Each track pod of a 2 t firefighting robot hangs on one side plate, which carries the drive motor and one end of every wheel axle. 160 are needed a year.

Positions in mm from the pivot axis, first toward the sprocket, then up:
- Pivot tube, 88.9 outside: (0, 0).
- Motor: (430, 0); body 176, flange 276, six M12 screws on a 226 circle, two of them level with the pivot, all entering from the track side.
- M16 screws of spacers and roller axles: (-135, 23), (-135, -98), (260, 51), (271, -81), (160, -45), (15, -100).
- Idler axle, M16: (-293, -25); it must move 15 outward and 32 inward.
- Welded on: rib, (-60 to 400, -123); stops, 44.5 across, (±165, 56); lug, (-243, -25); motor guard, a half ring of 127 radius about the motor.

Load: 19 kN along the ground at the sprocket, 139 mm outboard of the plate's middle. Stay within the track band's outline: radius 167 about the sprocket, 142 about the idler. Mud, water and stones.

The push at the sprocket acts 139 mm to one side, so it bends the plate with 19 x 0.139 = 2.6 kN m. The rib takes much of that, but the plate must be weldable and strong: S355, 12.7 mm thick. That thickness also gives the motor's M12 screws a full diameter of thread, so no nuts are needed behind the flange.

The outline is flat, with many openings and no bends, which suits laser cutting; the threads follow in a jig. A 276 disc round the motor matches its flange and leaves a ring almost 50 wide about the 176.6 opening. The pivot hole is 89.3, for the tube to slip in before welding.

Axle and spacer holes are 17.5. The idler's is a slot 64.5 long, which gives exactly the 47 mm of travel. The idler end is rounded at 85 to stay inside the track. Edges are broken by 0.3 for hands and paint.

The part in FreeCAD (millimetres):

```python
"""Inner plate."""

import math
import FreeCAD as App
import Part
from FreeCAD import Vector


def polar(r, degrees):
    return r * math.cos(math.radians(degrees)), r * math.sin(math.radians(degrees))


def ring_of(pcd, count, first=0):
    return [polar(pcd / 2, first + 360 * k / count) for k in range(count)]


PLATE_13 = 12.7
EDGE_BREAK = 0.3  # on the cut edges of panels and plates that a hand meets
CLEAR = {3: 3.4, 4: 4.5, 5: 5.5, 6: 6.6, 8: 9, 10: 11, 12: 13.5, 16: 17.5, 20: 22}  # clearance holes, ISO 273
SPROCKET_U = 430
IDLER = (-293, -25)
ROLLER = (160, -45)
SMALL_ROLLER = (15, -100)
SPACERS = [(-135, 23), (-135, -98), (260, 51), (271, -81)]
TAKE_UP, SLACKEN = 15, 32  # of the idler; drawn right back, it lets the track's horns pass over it
TUBE_D = 88.9
MOTOR_D = 176
MOTOR_FLANGE_D = 276
MOTOR_PCD = 226


def prism(points, z0, z1):
    wire = Part.makePolygon([Vector(x, y, z0) for x, y in points + points[:1]])
    return Part.Face(wire).extrude(Vector(0, 0, z1 - z0))


def holes(d, spots, z0=-200, z1=200):
    return [Part.makeCylinder(d / 2, z1 - z0, Vector(x, y, z0)) for x, y in spots]


def slot(length, width, spot, z0=-200, z1=200):
    x, y = spot
    r = width / 2
    h = length / 2 - r
    a, b = Vector(x - h, y - r, z0), Vector(x + h, y - r, z0)
    c, d = Vector(x + h, y + r, z0), Vector(x - h, y + r, z0)
    wire = Part.Wire([
        Part.LineSegment(a, b).toShape(),
        Part.Arc(b, Vector(x + h + r, y, z0), c).toShape(),
        Part.LineSegment(c, d).toShape(),
        Part.Arc(d, Vector(x - h - r, y, z0), a).toShape(),
    ])
    return Part.Face(wire).extrude(Vector(0, 0, z1 - z0))


MID = [(0, 0)]


def break_edges(plate, size):
    """Chamfers the openings of a sheet, and the rim of a flat one, on both sides."""
    edges = [e for e in plate.Edges if abs(abs(e.CenterOfMass.z) - PLATE_13 / 2) < 1e-4]
    return plate.makeChamfer(size, edges)


def pod_bolt_holes():
    return (
        holes(CLEAR[16], [*SPACERS, ROLLER, SMALL_ROLLER])
        + [slot(CLEAR[16] + TAKE_UP + SLACKEN, CLEAR[16], (IDLER[0] + (SLACKEN - TAKE_UP) / 2, IDLER[1]))]
        + holes(TUBE_D + 0.4, MID)
    )


def make_inner_plate(bevel=EDGE_BREAK):
    plate = prism([(-385, -130), (SPROCKET_U, -130), (SPROCKET_U, 98), (-385, 88)], -PLATE_13 / 2, PLATE_13 / 2)
    corners = [e for e in plate.Edges if abs(e.CenterOfMass.x + 385) < 1e-4 and abs(e.CenterOfMass.z) < 1e-4]
    plate = plate.makeFillet(85, corners)

    # the flange's seam is turned to lie inside the plate
    flange = Part.makeCylinder(MOTOR_FLANGE_D / 2, PLATE_13, Vector(SPROCKET_U, 0, -PLATE_13 / 2))
    flange.rotate(Vector(SPROCKET_U, 0, 0), Vector(0, 0, 1), 180)
    plate = plate.fuse(flange).removeSplitter()

    openings = pod_bolt_holes()
    openings += holes(MOTOR_D + 0.6, [(SPROCKET_U, 0)])
    openings += holes(12, [(SPROCKET_U + u, w) for u, w in ring_of(MOTOR_PCD, 6)])
    plate = plate.cut(openings).removeSplitter()
    return break_edges(plate, bevel)


result = make_inner_plate()
Part.show(result)
```
